Two of these cross rails carry a load-break switch in a 10 kV cell; 1,200 a year. Datum: the rail's middle.

Ends: M8 bolts at 484 either side, 40 above and below, into posts on nut heads standing 1.5 mm proud. The cell is 1,000 wide. The posts stand behind everything beyond 380, so nothing there can be held from the back once the rail is on.

Switch: M12 at 400 either side and in the middle; also at 300 and, adjustable by 15 mm, at 212, both left on the upper rail and right on the lower. An earth bar fits against the front of both rails, M10, 442 left of the middle.

Load on one rail: 300 N down and 375 N outwards, at worst all in the middle. A fault sends 20 kA along it for 1 s. The switch's fixing face may stand up to 50 mm ahead of the posts.

The outward pull decides the section: 375 x 968 / 4 = 90,750 N·mm. A flat strip 104 x 3 has 156 mm³ and would see 580 N/mm². Folded into a hat 35 deep, the same 3 mm galvanised sheet has about 3,900 mm³ at the middle hole and sees 23.

The crown, 50 high, gives switch and earth bar a flat face; the flanges take the M8 bolts. The steel left at the largest hole, about 430 mm², carries the fault at 47 A/mm².

At 400 either side the posts block a spanner, so 17 mm holes take clinch nuts M12. The other switch holes are 13 mm, and the one at 212 is a slot 28 long.

The lower rail is the upper one turned half round, which swaps the offset holes over. For that reason the earth stud's hole is punched at both ends. Punching and four brake folds make it.

CAD program (CadQuery, mm):

```python
"""Switch rail."""

import cadquery as cq

WIDTH = 1000
HALF = WIDTH / 2
T = 2
RAIL_T = 3
M10_STUD = 10
M8_HOLE = 9
M12_HOLE = 13
SIDES = (-1, 1)
LIP = 32
LIP_X = HALF - LIP / 2
RAIL_H = 104
CROWN_H = 50
CROWN_D = 35
RAIL_BOLTS = 80
SWITCH_HOLES, SWITCH_NUT_X, SWITCH_SLOT_X, SWITCH_SLOT = (-300, 0), 400, -212, 28  # switch frame, M12
SWITCH_NUT_HOLE = 17  # clinch nuts M12, where the posts close the rails from behind
EARTH_X = -442


def bends(*corners):
    """Picks the edges along the rail at these (y, z) corners, above and below the middle."""
    return lambda e: any(abs(e.Center().y - y) < 0.01 and abs(abs(e.Center().z) - z) < 0.01 for y, z in corners)


def hat_rail(hole_xs):
    edge, crown = RAIL_H / 2, CROWN_H / 2
    inner = crown - RAIL_T
    section = [
        (-RAIL_T, edge), (-RAIL_T, crown), (-CROWN_D, crown),
        (-CROWN_D, -crown), (-RAIL_T, -crown), (-RAIL_T, -edge),
        (0, -edge), (0, -inner), (RAIL_T - CROWN_D, -inner),
        (RAIL_T - CROWN_D, inner), (0, inner), (0, edge),
    ]
    return (
        cq.Workplane("YZ")
        .polyline(section).close()
        .extrude(HALF - T, both=True)
        .edges("|X").filter(bends((-RAIL_T, crown), (RAIL_T - CROWN_D, inner))).fillet(RAIL_T)
        .edges("|X").filter(bends((0, inner), (-CROWN_D, crown))).fillet(2 * RAIL_T)
        .copyWorkplane(cq.Workplane("XZ", origin=(0, -CROWN_D, 0)))
        .pushPoints([(s * LIP_X, k * RAIL_BOLTS / 2) for s in SIDES for k in SIDES]).hole(M8_HOLE)
        .pushPoints([(x, 0) for x in hole_xs]).hole(M12_HOLE)
        .pushPoints([(s * EARTH_X, 0) for s in SIDES]).hole(M10_STUD)  # the earth bar's stud, at either end
    )


rail = (
    hat_rail(SWITCH_HOLES)
    .copyWorkplane(cq.Workplane("XZ", origin=(0, -CROWN_D, 0)))
    .pushPoints([(s * SWITCH_NUT_X, 0) for s in SIDES]).hole(SWITCH_NUT_HOLE)
    .pushPoints([(SWITCH_SLOT_X, 0)]).slot2D(SWITCH_SLOT, M12_HOLE).cutBlind(-CROWN_D)
)

result = rail
```
